This wall closes the back of a driverless truck's body and carries its electrical plate. Dry indoor use; 300 a year. Datum: x back from the truck's nose, y from its centre, z from the floor, in mm.

- Below: a 12 mm bulkhead, x 370 to 382, top edge at z 576. Close the gap between it and the wall.
- Sides: plates with inner faces at y ±408.
- In front: the electrical plate, rear face at x 288, about 10 kg with its units. M4 screws at y -383, 66 and 383, at z 660 and 845.
- Above: a removable 3 mm hood. Its outside passes through (y, z) 0, 947; 226, 947; 236, 950; 333, 933; 345, 928; and 419, 888 with a 32 mm corner radius; the same on both sides. Do not touch it.
- Two looms pass at y -110 and 250, z 897, in grommets for 30 mm holes.

The wall has to join a bulkhead edge to a plane 94 mm further forward. One sheet with one bend does both: a shelf on top of the bulkhead, then the upright wall. Two plates would need a long weld along the corner.

I use 4 mm S235, laser-cut and bent to an inside radius of 4 mm. That thickness takes M4 threads directly, so the six plate screws need no nuts behind the wall. The load is only about 10 kg, and the side plates hold both edges.

The sheet is 816 mm wide and fills the space between the side plates for welding. Its top edge follows the hood 4.5 mm below the outside, which is 1.5 mm clear of the inside. The hood therefore lifts off without rubbing. The two 30 mm loom holes are cut with the outline.

The part in CadQuery (millimetres):

```python
"""Back wall."""

from math import radians, tan
import cadquery as cq

RIM_END = 440
SIDE_Y = 408
BULKHEAD_X, BULKHEAD_T, WAIST_Z = 370, 12, 580
BULKHEAD_BACK = BULKHEAD_X + BULKHEAD_T
BACK_X, BACK_T = 288, 4
GROMMET_D = 30
BACK_GROMMETS = [(-110, 897), (250, 897)]
WALL = 3
BODY_Y = 420.2
SEAM_Z = 815
SEAM = 1.5
HOOD_R, HOOD_DRAFT, SHOULDER_FALL, SHOULDER_R = 135, 1.15, 17, 32
TOP_Z = SEAM_Z + HOOD_R
CONSOLE_Y = 225
PLATE_SCREWS = [(y, z) for y in (-383, 66, 383) for z in (660, 845)]
Z = cq.Vector(0, 0, 1)


def inset(path, by):
    """The open path of corners that runs parallel to this one, on its right."""
    ways = [(cq.Vector(*b) - cq.Vector(*a)).normalized() for a, b in zip(path, path[1:])]
    moved = []
    for (x, y), a, b in zip(path, ways[:1] + ways, ways + ways[-1:]):
        shift = (a + b).cross(Z) * (by / (1 + a.dot(b)))
        moved.append((x + shift.x, y + shift.y))
    return moved


def flank_y(z):
    return BODY_Y - (z - SEAM_Z) * tan(radians(HOOD_DRAFT))


def hood_arch(depth):
    """The hood's section across the robot, as corners (y, z)."""
    shoulder_z = TOP_Z - SHOULDER_FALL
    corner_z, end_z = shoulder_z - 45, SEAM_Z + 10
    half = [(CONSOLE_Y + 1, TOP_Z - WALL), (CONSOLE_Y + 11, TOP_Z),
            (333, shoulder_z), (341, shoulder_z - 4), (345, shoulder_z - 5),
            (flank_y(corner_z), corner_z), (flank_y(end_z), end_z)]
    return inset([*[(-y, z) for y, z in reversed(half)], *half], depth)


# The space under the hood
depth = WALL + SEAM
arch = hood_arch(depth)
hood = (
    cq.Workplane("YZ")
    .polyline([*arch, (BODY_Y, 0), (-BODY_Y, 0)])
    .close()
    .extrude(RIM_END)
)
for y, z in (arch[1], arch[-2]):
    hood = hood.edges(cq.selectors.NearestToPointSelector((RIM_END / 2, y, z))).fillet(SHOULDER_R - depth)

# The bent sheet, trimmed to the hood
wall = (
    cq.Workplane("XZ")
    .polyline([
        (BULKHEAD_BACK, WAIST_Z - BACK_T), (BACK_X, WAIST_Z - BACK_T), (BACK_X, TOP_Z),
        (BACK_X + BACK_T, TOP_Z), (BACK_X + BACK_T, WAIST_Z), (BULKHEAD_BACK, WAIST_Z),
    ])
    .close()
    .extrude(SIDE_Y, both=True)
    .edges(cq.selectors.NearestToPointSelector((BACK_X, 0, WAIST_Z - BACK_T)))
    .fillet(2 * BACK_T)
    .edges(cq.selectors.NearestToPointSelector((BACK_X + BACK_T, 0, WAIST_Z)))
    .fillet(BACK_T)
    .intersect(hood)
)

# Screw and grommet holes
for d, spots in ((4, PLATE_SCREWS), (GROMMET_D, BACK_GROMMETS)):
    wall = wall.cut(
        cq.Workplane("YZ", origin=(BACK_X, 0, 0)).pushPoints(spots).circle(d / 2).extrude(BACK_T)
    )

result = wall
```
